Bare action-camera electronics need the front half of a shell, 300 a year. Seen from behind, measure from the lens axis, to the right and up, and back from the front face. The closed shell must be 9.5 mm thick and 37.5 mm high to fit its cradle, with the axis 26 mm above its lower edge. A flat back half takes the last 1.2 mm.

The main board is 0.8 mm thick, with its front 3.1 mm behind the face and M2 holes at (-6.1, -22.6), (36.8, -21.8) and (36.8, 1.5). It reaches 39.5 mm to the right, sheds 4 W from three chips in front, and has two push switches at the top, 28.5 and 35 mm to the right, and a USB-C socket on the left, 15.8 mm below the axis and 6.5 mm behind the face. The chips stand 2.4 mm off the board: 8.1 x 10.6 mm at (33, -10), 10.6 x 12.1 mm at (20, -6) and 9.1 x 7.1 mm at (4.5, -16.5). Two lamps show through the top, 22 and 28.5 mm to the right and 5 mm behind the face. A fourth M2 screw joins the halves at (0, 12.6), where its boss may stand above the shell, clear of the cradle.

The lens barrel is 14 mm and stands 6.8 mm out. A filter frame with a 21.4 mm bore has to snap on round it by thumb, stay square, and hold at 300 m/s², about 1.5 N.

Spring fingers, thin walls and many openings in one part, at 300 a year, point to sintered PA12. Walls are 1.2 mm.

Bosses 5.6 mm wide rise to the board's front, so the screws clamp it there. Windows in the face open over the three chips and let out their heat. In the cradle, though, a wall covers about three quarters of the lowest one, so its chip is cooled less; the cradle's wall must be cut away in front of that window. Slits 0.7 mm wide cut two tongues free over the switches, and they run on down the face so that the buttons bend easily.

A ring 21 mm across surrounds the lens. Three curved fingers are cut into it, 1.1 mm thick and about 10 mm long, each with a barb 0.8 mm high. The frame's bore bends them in by 0.6 mm, roughly 1% strain. The barbs' 30 degree lead lets the frame on with about 5 N, and the 55 degree back flank holds it to about 15 N by estimate. A key under the ring keeps it square.

CAD program (build123d, mm):

```python
"""Action case front.

x runs rearward and is 0 at the closed shell's back, so the face is at x = -9.5.
y runs to the right and z up from the lower edge; the lens axis is at y = -11.5, z = 26.
"""

from math import radians, tan
from build123d import *

ON_BASE = (Align.CENTER, Align.CENTER, Align.MIN)
HEAD_D = 3.5
HEAD_H = 1.3
PRINT_CLEAR = 2.4
PRINT_PLAY = 0.4
LEAD_IN = 0.3
CASE_T, CASE_H, CASE_LEFT, CASE_RIGHT, CASE_CHEEK, CASE_WALL = 9.5, 37.5, -21.5, 29.5, -23, 1.2
CASE_CORNER = 2
CHEEK_FROM = 18.5
CHEEK_TO = 33.5
LENS_Y, LENS_Z, LENS_RING_D, LENS_RING_L, LENS_D = -11.5, 26, 21, 6.8, 14
CASE_BOSS_D = 5
TOP_SCREW_Z = 38.6
CORNER_SCREW = (-17.6, 3.4)
SUNK_SCREWS = ((25.3, 4.2), (25.3, 27.5))
CASE_SCREWS = (CORNER_SCREW, *SUNK_SCREWS)
CHIP_WINDOWS = ((21.5, 16, 9.5, 12), (8.5, 20, 12, 13.5), (-7, 9.5, 10.5, 8.5))  # y, z, width, height
BUTTON_YS, BUTTON_PITCH = (17, 23.5), 6.5  # middles of the two buttons, and their spacing
BUTTON_SLIT, BUTTON_DROP = 0.7, 6.5  # the slits run on down the front, so that the buttons bend easily
MAIN_X = -6.4
LAMP_X, LAMP_YS = -4.5, (10.5, 17)
USB_W = 8.9
USB_T = 3.2
USB_Z = 10.2
FILTER_SLEEVE_D = 24.6
FINGERS, FINGER_T, FINGER_W, FINGER_GAP = 3, 1.1, 3.4, 0.8
FINGER_FROM, FINGER_ARC, FINGER_BARB_ARC = -35, 60, 15
FINGER_BARB, FINGER_BARB_Z, FINGER_LAND, FINGER_LEAD, FINGER_FLANK = 0.8, 4.5, 0.4, 30, 55  # angles from the lens's axis
KEY_W, KEY_L = 2.4, 2.6  # under the lens ring, it keeps the filter square


def rounded(*corners):
    """A polygon through corners (x, y, radius)."""
    with BuildSketch() as shape:
        Polygon(*[corner[:2] for corner in corners], align=None)
        for x, y, radius in corners:
            if radius:
                fillet(shape.vertices().sort_by_distance((x, y))[0], radius)
    return shape.sketch


def case_outline(inset=0):
    """The case seen along its lens."""
    c = CASE_CORNER
    with BuildSketch() as outline:
        Polygon((CASE_LEFT + c, 0), (CASE_RIGHT - c, 0), (CASE_RIGHT, c), (CASE_RIGHT, CASE_H - c), (CASE_RIGHT - c, CASE_H),
                (CASE_CHEEK + 2 * c, CASE_H), (CASE_CHEEK, CHEEK_TO), (CASE_CHEEK, CHEEK_FROM + 1), (CASE_LEFT, CHEEK_FROM - 1), (CASE_LEFT, c), align=None)
        if inset:
            offset(amount=-inset, kind=Kind.INTERSECTION)
    return outline.sketch


def barb_section():
    """A finger's barb, and the groove that takes it, as (radius, height over the case's face)."""
    ring, land_to = LENS_RING_D / 2, FINGER_BARB_Z + FINGER_LAND
    low, high = FINGER_BARB_Z - FINGER_BARB / tan(radians(FINGER_FLANK)), land_to + FINGER_BARB / tan(radians(FINGER_LEAD))
    return rounded((ring - 0.2, low, 0), (ring, low, 0), (ring + FINGER_BARB, FINGER_BARB_Z, 0),
                   (ring + FINGER_BARB, land_to, 0), (ring, high, 0), (ring - 0.2, high, 0))


def lens_ring():
    """The ring round the lens with its curved fingers and its key, along z from the case's face; x is up."""
    outer, low = LENS_RING_D / 2, LENS_RING_L - FINGER_W - FINGER_GAP
    inner = outer - FINGER_T - FINGER_GAP
    with BuildPart() as ring:
        Cylinder(outer, LENS_RING_L, align=ON_BASE)
        chamfer(ring.edges().sort_by(Axis.Z)[-1], LEAD_IN)
        for k in range(FINGERS):
            side = Plane.XZ.rotated((0, 0, FINGER_FROM + 360 / FINGERS * k))
            with BuildSketch(side), Locations((inner, low)):  # slit behind and under the finger
                Rectangle(FINGER_GAP, FINGER_W + FINGER_GAP, align=(Align.MIN, Align.MIN))
                Rectangle(outer - inner + 1, FINGER_GAP, align=(Align.MIN, Align.MIN))
            revolve(revolution_arc=FINGER_ARC, mode=Mode.SUBTRACT)
            with BuildSketch(side):
                add(barb_section())
            revolve(revolution_arc=FINGER_BARB_ARC)
        with Locations((0, 0, low)), PolarLocations(inner, FINGERS, FINGER_FROM):  # gap at each finger's tip
            Box(outer - inner + 1, FINGER_GAP, LENS_RING_L, align=(Align.MIN, Align.MAX, Align.MIN), mode=Mode.SUBTRACT)
        with Locations((-FILTER_SLEEVE_D / 2, 0)):
            Box(FILTER_SLEEVE_D / 2 - outer + FINGER_T / 2, KEY_W, KEY_L, align=(Align.MIN, Align.CENTER, Align.MIN))
    return ring.part


face, depth, ring = Plane.YZ.offset(-CASE_T), CASE_T - CASE_WALL, lens_ring()
with BuildPart() as shell:
    with BuildSketch(face):
        add(case_outline())
        with Locations((LENS_Y, TOP_SCREW_Z)):
            Circle(CASE_BOSS_D / 2)
    extrude(amount=depth)
    with BuildSketch(face.offset(CASE_WALL)):
        add(case_outline(CASE_WALL))
    extrude(amount=depth, mode=Mode.SUBTRACT)
    with BuildSketch(face), Locations(*CASE_SCREWS):  # seats of the main board
        Circle(CASE_BOSS_D / 2 + 0.3)
    extrude(amount=CASE_T + MAIN_X)
    with Locations(Location((-CASE_T, LENS_Y, LENS_Z), (0, -90, 0))):
        add(ring)
    with BuildSketch(face), Locations((LENS_Y, LENS_Z)):
        Circle((LENS_D + PRINT_PLAY) / 2)
    extrude(amount=LENS_RING_L, both=True, mode=Mode.SUBTRACT)
    with BuildSketch(face):
        for y, z, width, height in CHIP_WINDOWS:
            with Locations((y, z)):
                RectangleRounded(width, height, 1)
        with Locations((LENS_Y, TOP_SCREW_Z), *CASE_SCREWS):
            Circle(PRINT_CLEAR / 2)
    extrude(amount=depth, mode=Mode.SUBTRACT)
    with BuildSketch(face), Locations(*SUNK_SCREWS):
        Circle(HEAD_D / 2 + 0.2)
    extrude(amount=HEAD_H, mode=Mode.SUBTRACT)
    with Locations((-CASE_WALL, CASE_LEFT, USB_Z)):
        Box(2 * (USB_T + 0.5), 6, USB_W + 0.5, mode=Mode.SUBTRACT)
    with Locations((-CASE_WALL, sum(BUTTON_YS) / 2, CASE_H)):  # slits that free the two buttons
        Box(2 * BUTTON_SLIT, 2 * BUTTON_PITCH, 2 * CASE_WALL, mode=Mode.SUBTRACT)
        with GridLocations(0, BUTTON_PITCH, 1, 3):
            Box(2 * CASE_T, BUTTON_SLIT, 2 * BUTTON_DROP, mode=Mode.SUBTRACT)
    with Locations(*[(LAMP_X, y, CASE_H) for y in LAMP_YS]):  # windows of the two lamps
        Box(1.4, 2.4, 2 * CASE_WALL, mode=Mode.SUBTRACT)

result = shell.part
```
